- Front lid of a small camera housing. Datum: the foot of the housing's back; z up, depth forward from the back.
- The opening is 42 x 69 mm with 6 mm corners, from z = 1.5 to 70.5. The lid lies flush with the rim, 24 mm from the back.
- Four bosses end 10 mm from the back, at x = ±16.5 and z = 7 and 65. Screws 2 x 8 mm come through them from behind, with 5 mm left to bite.
- A sensor board slides in from the front, and its edge ends 21 mm from the back at z = 56 to 57.2. The lid must stop it from sliding out.
- A heat sink, 14 x 14 mm, ends 18.4 mm from the back, centred at x = 2.5, z = 22.5. Its 1.2 W must get out, but fingers must stay off it.
- Room air, 15 to 30 °C; 20 a year.

A plate 1.6 mm thick fills the opening with 0.25 mm of gap all round. Its inner edge is chamfered to lead it in.

The screws end far behind the plate, so four 5 mm posts reach back 12.4 mm to meet the bosses. The screws bite in them. The upper two pilot holes run right through the plate.

In front of the heat sink is a vent, 20 x 20 mm, of hexagonal cells 5.1 mm wide with 0.9 mm ribs. Air passes freely and a fingertip does not. The sink ends 4 mm behind the plate, so its air can spread over the whole vent.

A pad 16 mm wide and 1.4 high stands on the inside and meets the sensor board's edge. That saves the board its own screws. There is also a narrow slit at the top edge.

PLA, printed outer face down: the vent needs no support and the posts stand upright.

The model, in CadQuery:

```python
"""Camera lid."""

import math
import cadquery as cq

TAPPER, PILOT_RUN_OUT = 2, 0.8
SCREW_HOLES = {TAPPER: (4.4, 2.3, 1.6)}
LONG = 8
LEAD_IN = 0.4
FAR = 60
CASE = (45, 24, 72)
CASE_R = 7.5
CASE_WALL = 1.5
LID_T = 1.6
LID_SCREW_X, LID_SCREW_Z, LID_GAP, LID_SLIT = 16.5, (7, 65), 0.25, (12.5, 0.8)
LID_POST = -10
LID_GRIP = 3
LID_POST_D = 5
VENT, VENT_Z, VENT_CELL, VENT_RIB, VENT_CELL_Z = 20, 22, 6, 0.9, 24.3
LENS_Y = -12
SENSOR_BOARD = (30, 18, 1.2)
SENSOR_Z = 56
SENSOR_STOP = 8

lid_screws = [(s * LID_SCREW_X, z) for z in LID_SCREW_Z for s in (-1, 1)]


def block(x, y, z):
    """A box between two limits on each axis; one number stands for that much to each side."""
    limits = [sorted(v) if isinstance(v, tuple) else (-v, v) for v in (x, y, z)]
    size = [high - low for low, high in limits]
    return cq.Workplane("XY").box(*size, centered=False).translate(tuple(low for low, _ in limits))


def rounded_plate(width, height, r, z):
    return (
        cq.Workplane("XZ", origin=(0, inside, z))
        .rect(width, height)
        .extrude(LID_T)
        .edges("|Y")
        .fillet(r)
    )


def rods(places, start, length, d):
    return cq.Workplane("XZ", origin=(0, start, 0)).pushPoints(places).circle(d / 2).extrude(length)


deep, high = CASE[1:]
inside = LID_T - deep
inset = CASE_WALL + LID_GAP

part = (
    rounded_plate(CASE[0] - 2 * inset, high - 2 * inset, CASE_R - inset, high / 2)
    .faces(">Y")
    .edges()
    .chamfer(LEAD_IN)
)
part = part.union(rods(lid_screws, LID_POST, LID_POST - inside, LID_POST_D))
part = part.union(
    block(SENSOR_STOP, (inside, LENS_Y - SENSOR_BOARD[1] / 2), (SENSOR_Z - 1, SENSOR_Z + SENSOR_BOARD[2] + 1))
)
part = part.cut(block(LID_SLIT[0], (-FAR, 0), (high - CASE_WALL - LID_SLIT[1], high)))

cells = [
    (i * VENT_CELL * math.sqrt(3) / 2, (j + i % 2 / 2) * VENT_CELL)
    for i in range(-2, 3)
    for j in range(-3, 2)
]
vent = (
    cq.Workplane("XZ", origin=(0, inside, VENT_CELL_Z))
    .pushPoints(cells)
    .polygon(6, (VENT_CELL - VENT_RIB) / math.cos(math.pi / 6))
    .extrude(LID_T)
    .intersect(rounded_plate(VENT, VENT, 1, VENT_Z))
)
part = part.cut(vent)

pilot = SCREW_HOLES[TAPPER][2]
part = part.cut(rods(lid_screws[:2], LID_POST + LID_GRIP, LONG + PILOT_RUN_OUT, pilot))
part = part.cut(rods(lid_screws[2:], LID_POST + LID_GRIP, deep + PILOT_RUN_OUT, pilot))

result = part
```
